This is the top piece of a cart's sprung drive unit: it bolts under the cart and lets the drive below, some 19 kg, rise 12 mm. From the middle of its top face, with y along its length, the cart's M6 screws come down at x -50, 0 and 50 in rows at y ±116, cables need a 130 mm opening, and four guide posts with 32 mm feet hang at (±65, ±60), each pushed up by a spring with 170 to 270 N. Four 10 mm rods of the lower part cross at y ±95 and ±135, 32 mm below the top face at full droop, and must be stopped there and 12 mm higher, where up to 3,000 N comes up in all; the lower part leaves 187 mm between its walls, its floor, which meets them in bends of 4 mm inside radius, rises to 44 mm below the top face, the top must stay flat, and we need 400 a year.

A flat top with two walls for the rods to act on is a channel, so I cut it from 5 mm S235 by laser and bend it twice. At 400 a year that needs no tooling. It is 185 mm wide, which leaves 1 mm to each neighbouring wall, and 42 mm deep, which leaves 2 mm over the floor when closed. Sharp lower edges on the walls would then come within 0.4 mm of the bends beside that floor, which is less than two bent and painted channels can stray. So the lower outer edge of each wall has a 1.5 mm chamfer, ground along the flat blank before it is bent, which keeps that gap at about 1 mm.

Each rod runs in an upright slot, 11 mm wide and 22 mm high: 22 less the rod's 10 gives the 12 mm of travel. A 5 mm strip remains under each slot, 3.5 mm at its chamfered outer face. At full droop with the wheels off the floor, the springs' 670 N and the drive's weight of 190 N are shared by eight slot ends, 108 N each. When closed, the rods push up on the slots' upper ends with (3,000 - 1,075) / 8 = 240 N each.

The cart's screws go into M6 threads in the 5 mm top, about 4.5 turns each below the lead-in. Their rows fall between the rods, so a long screw has room. There are no holes above the posts, whose feet are welded on, and the top stays flat.

The part in FreeCAD (millimetres):

```python
"""Upper channel. Origin in the middle of the top face."""

import FreeCAD as App
import Part
from FreeCAD import Vector

LEAD = 0.5  # lead-in chamfer
WALL_CHAMFER = 1.5  # clears the bends beside the lower part's floor
CHANNEL_L, CHANNEL_T, CHANNEL_R = 300, 5, 4
TOP_Z, UPPER_W, UPPER_H, OPENING_D = 197, 185, 42, 130
CART_HOLES = [(x, y) for y in (-116, 116) for x in (-50, 0, 50)]  # M6 through the web, the face that bolts to the cart
ROD_D = 10
ROD_Z = 165
ROD_YS = (-135, -95, 95, 135)
SLOT_W = 11
TRAVEL = 12
SLOT_Z = ROD_Z + (SLOT_W - ROD_D) / 2  # centre of the slot's lower end, which bears on the rod
SLOT_RISE = TRAVEL - (SLOT_W - ROD_D)


def rounded_block(width, height, radius):
    """A block standing on z = -UPPER_H, its two long upper edges rounded."""
    block = Part.makeBox(width, CHANNEL_L, height, Vector(-width / 2, -CHANNEL_L / 2, -UPPER_H))
    upper_edges = [
        e for e in block.Edges
        if abs(e.CenterOfMass.z - (height - UPPER_H)) < 1e-3 and abs(e.CenterOfMass.x) > width / 2 - 1e-3
    ]
    return block.makeFillet(radius, upper_edges)


def slot(y, z):
    """An upright slot through both walls, the centre of its lower end at y, z."""
    r = SLOT_W / 2
    x = -UPPER_W
    top = z + SLOT_RISE
    wire = Part.Wire([
        Part.LineSegment(Vector(x, y + r, z), Vector(x, y + r, top)).toShape(),
        Part.Arc(Vector(x, y + r, top), Vector(x, y, top + r), Vector(x, y - r, top)).toShape(),
        Part.LineSegment(Vector(x, y - r, top), Vector(x, y - r, z)).toShape(),
        Part.Arc(Vector(x, y - r, z), Vector(x, y, z - r), Vector(x, y + r, z)).toShape(),
    ])
    return Part.Face(wire).extrude(Vector(2 * UPPER_W, 0, 0))


channel = rounded_block(UPPER_W, UPPER_H, CHANNEL_R + CHANNEL_T).cut(
    rounded_block(UPPER_W - 2 * CHANNEL_T, UPPER_H - CHANNEL_T, CHANNEL_R)
)
lower_edges = [e for e in channel.Edges if abs(e.CenterOfMass.z + UPPER_H) < 1e-3]
channel = channel.makeChamfer(
    WALL_CHAMFER, [e for e in lower_edges if abs(e.CenterOfMass.x) > UPPER_W / 2 - 1e-3]
)  # the outer edge of each wall

channel = channel.cut(Part.makeCylinder(OPENING_D / 2, 2 * UPPER_H, Vector(0, 0, -UPPER_H)))
for x, y in CART_HOLES:
    channel = channel.cut(Part.makeCylinder(6 / 2, 2 * UPPER_H, Vector(x, y, -UPPER_H)))
    channel = channel.cut(Part.makeCone(6 / 2, 6 / 2 + LEAD, LEAD, Vector(x, y, -LEAD)))
for y in ROD_YS:
    channel = channel.cut(slot(y, SLOT_Z - TOP_Z))

result = channel
Part.show(result)
```
